A double-walled coffee pot, 1.9 kg when full, needs a bottom that closes the air space between its walls and stands steadily on a table. Measured from the table, the outer wall ends at 5 mm in a flat lip 0.5 mm thick that reaches in to 47.5 mm radius. The bottom piece is welded to the upper face of this lip, which is flat out to 49.6 mm radius. The inner vessel's floor, at up to 93 °C, has its underside at 9.5 mm and must not be touched. The sealed air warms from 20 to about 75 °C in use, and the pot must not rock then. The pot is washed daily. 20,000 are needed a year.

This is a shallow pan of 0.6 mm stainless 304, made in one draw and trimmed round. Its flange, 49.5 mm in radius, lies on the wall's lip with a 2 mm lap and stays on the flat part. The foot below is 91 mm across, so its side clears the lip's edge by 2 mm and leaves room for the 1.2 mm bend.

Warming the trapped air raises its pressure by about 55/293 = 19%, or 19 kPa. A flat 0.6 mm bottom of 38 mm radius would bulge by 0.2 mm with its edge held, and by up to about 0.7 mm with it free, and the pot would rock. The middle is therefore raised 1.5 mm, and the pot stands on a ring about 39 to 42 mm in radius.

The raised middle reaches 2.1 mm above the table and the flange 6.1 mm, both well below the hot floor.

The model, in OpenSCAD:

```openscad
// Base. The shell's lower lip is turned in under its flange.

$fn = 180;

BODY_R = 52;
WALL = 0.5;  // shell and liner
FLANGE_R = 49.5;
FOOT_R = 45.5;
FOOT_H = 5;
FOOT_ROUND = 3;
BASE_T = 0.6;
BASE_ROUND = 1.2;
RING_R = 38;  // it stands on a ring, clear of the middle that bulges when hot
CROWN_H = 1.5;
CROWN_SLOPE = 30;

function unit(v) = v / norm(v);

// The points of an arc of radius r that rounds corner b between a and c
function rounded(a, b, c, r) =
    let (
        u = unit(a - b),
        v = unit(c - b),
        half = acos(u * v) / 2,
        inward = unit(u + v),
        centre = b + inward * r / sin(half),
        middle = atan2(-inward[1], -inward[0]),
        turn = sign(u[1] * v[0] - u[0] * v[1]),
        sweep = 180 - 2 * half,
        steps = ceil(sweep * $fn / 360)
    )
    [for (i = [0 : steps])
        let (angle = middle + turn * sweep * (i / steps - 0.5))
        centre + r * [cos(angle), sin(angle)]];

// A half section through the corners [r, z, rounding], closed along the axis
module section(corners) {
    last = len(corners) - 1;
    points = [
        [0, corners[0][1]],
        for (c = corners) [c[0], c[1]],
        [0, corners[last][1]]
    ];
    polygon([
        points[0],
        for (i = [0 : last])
            each corners[i][2] > 0
                ? rounded(points[i], points[i + 1], points[i + 2], corners[i][2])
                : [points[i + 1]],
        points[last + 2]
    ]);
}

// The foot under a thick plate, so far in from the base's underside
module base_form(inset, reach = BODY_R) {
    ring = RING_R + inset * tan(CROWN_SLOPE / 2);
    top = FOOT_H + WALL + inset;
    section([
        [ring - CROWN_H / tan(CROWN_SLOPE), CROWN_H + inset, BASE_ROUND + inset],
        [ring, inset, FOOT_ROUND - inset],
        [FOOT_R - inset, inset, FOOT_ROUND - inset],
        [FOOT_R - inset, top, BASE_ROUND + inset],
        [reach, top, 0],
        [reach, 3 * FOOT_H + inset, 0]
    ]);
}

module base() {
    rotate_extrude()
        difference() {
            base_form(0, FLANGE_R);
            base_form(BASE_T);
        }
}

base();
```
